Cartons of up to 100 kg ride on the steel deck of a factory robot. Its top needs a covering on which they do not slide.

- Deck: 462 × 696 mm, corner radius 36, origin at its centre, front at −y.
- Four button-head screws, heads 9.5 mm across and 2.75 mm high, at x ±210, y ±312. They hold the deck down and are undone for service with the covering in place. No carton may rest on them.
- Two 20 mm finger holes at x ±172, y 266 must stay open.
- The deck has a notch for a mast, open to the front, 214 mm wide, ending at y −253 with 8 mm corners.
- The robot brakes at up to 4 m/s² when nearly empty, and climbs 5 degrees.
- Oil drips and dust are normal. 500 robots a year, one each.

Braking asks a friction of up to 4 / 9.81 = 0.41, and the ramp adds 0.09. Dry rubber should give that, though light cartons are to be tested, and NBR stands oil. Its grip does not: on a film of oil, smooth rubber may keep only 0.2 or so of the 0.50 asked, and dust lowers it too. A carton can then slide when the robot brakes, so oil and dust must be wiped off the mat before it is loaded. I take self-adhesive sheet, so it needs no fastening of its own.

The screw heads set the thickness: they are 2.75 mm high, so 3 mm of rubber keeps a carton off them. Holes of 11 mm leave 0.75 mm round each head, and the screws come out without lifting the mat.

The mat is 454 × 688 mm, which shows 4 mm of deck all round. A carton's edge then does not catch the rubber and peel it, and small errors in sticking it down stay on the plate. Notch and finger holes repeat the deck's.

One steel-rule die cuts outline and holes in a single stroke, and such a die is cheap enough for 500 a year.

The part in CadQuery (millimetres):

```python
"""Deck mat."""

import cadquery as cq

LENGTH = 704
WIDTH = 470
CORNER = 40
MAT_T = 3
MAT_MARGIN = 8
DECK_SCREW, MAT_HOLE = (210, 312), 11
FINGER_HOLE, FINGER_AT = 20, (172, 266)
MAT, MAT_R = (WIDTH - 2 * MAT_MARGIN, LENGTH - 2 * MAT_MARGIN), CORNER - MAT_MARGIN
FLANGE = (208, 82, 6)
FLANGE_R = 8
FLANGE_Y = -297
NOTCH_GAP = 3  # the deck and its mat reach round the mast, and come off without it
NOTCH_W, NOTCH_Y = FLANGE[0] + 2 * NOTCH_GAP, FLANGE_Y + FLANGE[1] / 2 + NOTCH_GAP
SIDES = (1, -1)  # left, right


def corners(size):
    return [(sx * size[0] / 2, sy * size[1] / 2) for sx in SIDES for sy in SIDES]


DECK_SCREWS = corners((2 * DECK_SCREW[0], 2 * DECK_SCREW[1]))
FINGER_HOLES = [(s * FINGER_AT[0], FINGER_AT[1]) for s in SIDES]


def notch(width, back):
    """The deck's room for the mast: open to the front, with round corners at y = back."""
    return (
        cq.Workplane("XY")
        .box(width, LENGTH / 2, MAT_T, centered=(True, True, False))
        .edges("|Z")
        .fillet(FLANGE_R)
        .translate((0, back - LENGTH / 4, 0))
    )


mat = (
    cq.Workplane("XY")
    .box(*MAT, MAT_T, centered=(True, True, False))
    .edges("|Z")
    .fillet(MAT_R)
    .faces(">Z")
    .workplane(origin=(0, 0, 0))
    .pushPoints(DECK_SCREWS)
    .hole(MAT_HOLE)  # the screws' heads lie below the load
    .faces(">Z")
    .workplane(origin=(0, 0, 0))
    .pushPoints(FINGER_HOLES)
    .hole(FINGER_HOLE)
    .cut(notch(NOTCH_W, NOTCH_Y))
)

result = mat
```
